This closes the tail of a drone's battery box and comes off by hand, without tools, at every battery change. It slides down from above into an opening 77 mm wide. Each side has a groove 1.8 mm deep and 2.6 mm wide fore and aft, running 96 mm up from the sill and open at the top; the slot leaves 5.8 mm for the whole thickness. A notch 0.7 mm deep is cut in each groove's bottom, 88 mm above the sill.

The battery is strapped in separately, so nothing pushes on the door. It must only stay shut in flight and in rough landings. Two a year, with nothing loose to lose.

The door must hold itself shut and still come out with a finger, so the catch is part of the print: one flat ABS piece, 5.5 mm thick and 96 mm high, printed lying down without support.

Tongues 2 mm thick run in the grooves with 0.3 mm of play at each side. Near the top, a 1.6 mm slot frees a spring arm at each edge, 3 mm wide and 36 mm long. Its bump stands 0.9 mm proud, so the arm bends 0.6 mm on the way down and springs into the notch. The strain is about 3 × 1.87 × 0.6 / 27.2² = 0.45%, which ABS stands many times over.

The bump's lower flank is 45° for easy closing. The upper one is steeper, 55°, and holds with roughly 8 N, far more than the door's weight in a hard landing. The outer face is sunk 3.5 mm, and its upper edge is the finger grip.

CAD program (FreeCAD, mm):

```python
"""Door. Lies flat: Y is up and Z points aft."""

from math import radians, tan

import FreeCAD as App
import Part
from FreeCAD import Vector

PLAY = 0.3
BOX_W = 86
BOX_H = 98
BOX_FLOOR = 2
BOX_RIM = 4.5
DOOR_T, DOOR_TONGUE, DOOR_GRIP = 5.5, 2, 1.8  # door
DOOR_W, DOOR_H = BOX_W - 2 * BOX_RIM - 2 * PLAY, BOX_H - BOX_FLOOR
DETENT = 0.6  # depth by which the door's catches engage
DOOR_ARM, DOOR_BUMP_DROP, DOOR_FLANK = (3, 36), 8, 55  # two spring arms hold the door shut with 8 N, at a strain of 0.45%


def box_from_front(w, h, t, y=0, z=0):
    return Part.makeBox(w, h, t, Vector(-w / 2, y, z))


def upright_edges(shape):
    return [e for e in shape.Edges if e.BoundBox.ZLength > 1]


def door_bump(more=0):
    """Corners of the bump on the door's spring arm: a lead-in of 45 degrees below, and a steeper flank above that holds."""
    edge, y, high = DOOR_W / 2 + DOOR_GRIP, DOOR_H - DOOR_BUMP_DROP, PLAY + DETENT + more
    return [(edge, y - 0.6 - high), (edge + high, y - 0.6), (edge + high, y + 0.6), (edge, y + 0.6 + high / tan(radians(DOOR_FLANK)))]


edge = DOOR_W / 2 + DOOR_GRIP
tongue = box_from_front(2 * edge, DOOR_H, DOOR_TONGUE)
tongue = tongue.makeChamfer(1.5, upright_edges(tongue))
body = box_from_front(DOOR_W, DOOR_H, DOOR_T)
top_edge = [e for e in body.Edges if e.CenterOfMass.y > DOOR_H - 0.01 and e.CenterOfMass.z > DOOR_T - 0.01]
body = body.makeFillet(2.5, top_edge)
door = tongue.fuse(body).removeSplitter()

panel = box_from_front(DOOR_W - 12, DOOR_H - 9, DOOR_T - DOOR_TONGUE, y=3, z=DOOR_TONGUE)
panel = panel.makeFillet(4, upright_edges(panel))
door = door.cut(panel)  # sunk panel; a finger lifts the door by its upper edge

for s in (-1, 1):
    points = [Vector(s * x, y, 0) for x, y in door_bump()]
    bump = Part.Face(Part.makePolygon(points + points[:1])).extrude(Vector(0, 0, DOOR_TONGUE))
    door = door.fuse(bump)
door = door.removeSplitter()

r = 0.8
for s in (-1, 1):
    x, y = s * (edge - DOOR_ARM[0] - r), DOOR_H - DOOR_ARM[1] + r
    end = Part.Arc(Vector(x - r, y, 0), Vector(x, y - r, 0), Vector(x + r, y, 0)).toShape()
    sides = Part.makePolygon([
        Vector(x + r, y, 0),
        Vector(x + r, DOOR_H + 1, 0),
        Vector(x - r, DOOR_H + 1, 0),
        Vector(x - r, y, 0),
    ])
    slot = Part.Face(Part.Wire([end] + sides.Edges)).extrude(Vector(0, 0, DOOR_T))
    door = door.cut(slot)  # frees the spring arms

result = door.removeSplitter()
Part.show(result)
```
